A red crest on top of a toy robot's head must let infrared light from every side reach a receiver, and 200,000 are needed a year. The receiver is 6 mm long fore and aft, its body tops out at z 76.5 above the floor, and its 4 mm round eye rises from there to z 78.5. The helmet is a ball of 20.3 mm radius about z 57.9, split across the crown into a front and a rear half, with a slot 7.2 mm wide that leaves a ledge at each end: from 7.8 to 8.9 mm from the seam, with its top at z 76.2 and its underside near 75. A child's hand may lean on the head with 50 N.

Red polycarbonate passes the infrared and gives the crest its colour. The lens is an arched bar, 6.8 mm wide and 17.6 mm long, which stands 1.4 mm above the helmet so that light also comes in from the sides.

Its middle is hollow, with 1 mm of roof, and the eye stands inside with 0.1 mm to spare. Two ribs hold the receiver between them.

Each end has a notch: a lip lies on the helmet's ledge and a hook reaches under it. The halves trap the lens as they close, so it needs no glue. It is moulded on its side, which forms both notches without slides; only the hollow needs one, from below.

The lips bear 50 N with about 4 MPa, but the arch is thin. If the whole lean falls on the crest, it will bend onto the eye. That must be tested.

The model, in build123d:

```python
"""Crown lens."""

import math
from build123d import *

WALL = 1.2
DRAFT = 1.0
BOSS_DRAFT = 0.6
HEAD_R, HEAD_Z = 20.3, 57.9
CREST_W, LENS_END, LENS_PROUD = 6.8, 8.8, 1.4
LENS_SLOT, LENS_SEAT, LENS_HOOK, LENS_WALL = 7.8, 76.2, 74.8, 1  # the hollow lens's notches take the helmet's wall
SHELF_Z = 73.7
RECEIVER_W = 6
RECEIVER_H = 2.8
SIDE = Plane.YZ
PLAN = Plane.XY
CUT = Mode.SUBTRACT
FORE = 1
AFT = -1


def tan(degrees):
    return math.tan(math.radians(degrees))


def box(x0, x1, y0, y1, radius=0):
    """The corners of a rectangle."""
    (x0, x1), (y0, y1) = sorted((x0, x1)), sorted((y0, y1))
    return [(x0, y0, radius), (x1, y0, radius), (x1, y1, radius), (x0, y1, radius)]


def side_of(a, b, bulge):
    """For the line or arc from a to b: how far a point lies outside it, and its outward direction there."""
    out = (b - a) / abs(b - a) * -1j
    if not bulge:
        return lambda p: (((p - a) / out).real, out)
    radius = (abs(b - a) ** 2 / 4 + bulge**2) / (2 * bulge)
    centre, way = (a + b) / 2 + out * (bulge - radius), math.copysign(1, bulge)
    return lambda p: (way * abs(p - centre) - radius, way * (p - centre) / abs(p - centre))


def meeting(first, second, near, inset):
    """Where two sides meet once both are moved in by inset."""
    for _ in range(12):
        (d1, n1), (d2, n2) = first(near), second(near)
        turn = (n2 / n1).imag
        near += 1j * ((d1 + inset) * n2 - (d2 + inset) * n1) / turn if abs(turn) > 0.02 else -(d1 + inset) * n1
    return near


def outline(corners, inset=0.0):
    """A face through corners (x, y, corner radius, bulge of the next side); bulges and insets need them anticlockwise."""
    corners = [(complex(c[0], c[1]), *(*c, 0, 0)[2:4]) for c in corners]
    sides = [side_of(a[0], b[0], a[2]) for a, b in zip(corners, corners[1:] + corners[:1])]
    bends = []
    for k, (point, radius, _) in enumerate(corners):
        before, after = sides[k - 1], sides[k]
        way = math.copysign(1, (after(point)[1] / before(point)[1]).imag)
        radius = radius and way * max(radius - way * inset, 0.1)
        centre = meeting(before, after, point, inset + radius)
        n1, n2 = before(centre)[1], after(centre)[1]
        bends.append([centre + radius * n for n in (n1, (n1 + n2) / abs(n1 + n2), n2)])
    spots = lambda *points: [(p.real, p.imag) for p in points]
    edges = []
    for (_, radius, bulge), side, bend, following in zip(corners, sides, bends, bends[1:] + bends[:1]):
        a, b = bend[2], following[0]
        crest = (a + b) / 2 + 1j * (a - b) / abs(a - b) * bulge
        off, out = side(crest)
        edges += [Edge.make_three_point_arc(*spots(*bend))] if radius else []
        edges.append(Edge.make_three_point_arc(*spots(a, crest - (off + inset) * out, b)) if bulge else Edge.make_line(*spots(a, b)))
    return Face(Wire(edges))


def prism(plane, corners, start, end, draft=0.0, inset=0.0):
    """An outline drawn at depth start and extruded to depth end; a draft narrows it on the way, a negative one widens it."""
    face = plane.offset(start) * outline(corners, inset)
    if not draft:
        return Solid.extrude(face, plane.z_dir * (end - start))
    far = plane.offset(end) * outline(corners, inset + abs(end - start) * tan(draft))
    return Solid.make_loft([face.outer_wire(), far.outer_wire()], ruled=True)


def rod(plane, at, d, start, end, draft=0.0):
    """A round of diameter d at depth start, running to depth end."""
    base = Plane(plane.from_local_coords((*at, start)), plane.x_dir, plane.z_dir * (end - start))
    length = abs(end - start)
    return Solid.make_cone(d / 2, d / 2 - length * tan(draft), length, base) if draft else Solid.make_cylinder(d / 2, length, base)


def pad(*sizes, mode=Mode.ADD, **more):
    """Feature: an extruded outline."""
    add(prism(*sizes, **more), mode=mode)


def lens_hollow():
    """The room under the lens's roof that the receiver's eye stands in."""
    wide, long = CREST_W / 2 - LENS_WALL, RECEIVER_W / 2 - 0.2
    roof = rod(SIDE, (0, HEAD_Z), 2 * (HEAD_R + LENS_PROUD - LENS_WALL), -5, 5)
    return prism(PLAN, box(-wide, wide, -long, long), SHELF_Z + RECEIVER_H, HEAD_Z + 25, DRAFT) & roof


outer, under, leg, foot = HEAD_R + LENS_PROUD, HEAD_R - 0.3, LENS_SLOT - 0.1, LENS_HOOK - LENS_WALL
on = lambda y, radius: (y, HEAD_Z + math.sqrt(radius**2 - y**2))
arch = lambda y, radius: radius - math.sqrt(radius**2 - y**2)
end = [(leg - WALL, foot), (leg + 0.7, foot), (leg + 0.7, LENS_HOOK - 0.15), (leg, LENS_HOOK + 0.15), (leg, LENS_SEAT), (LENS_END, LENS_SEAT)]
section = [on(leg - WALL, under), *end, (*on(LENS_END, outer), 0.5, arch(LENS_END, outer)), (*on(-LENS_END, outer), 0.5),
           *[(-y, z) for y, z in end[::-1]], (*on(WALL - leg, under), 0, -arch(leg - WALL, under))]
with BuildPart() as lens:
    pad(SIDE, section, -CREST_W / 2, CREST_W / 2, BOSS_DRAFT)
    for way in (FORE, AFT):  # ribs that take the receiver between them
        rib = box(way * RECEIVER_W / 2, way * (RECEIVER_W / 2 + WALL), SHELF_Z + RECEIVER_H - 1.4, HEAD_Z + HEAD_R)
        pad(SIDE, rib, -CREST_W / 2, CREST_W / 2, BOSS_DRAFT)
    add(lens_hollow(), mode=CUT)

result = lens.part
```
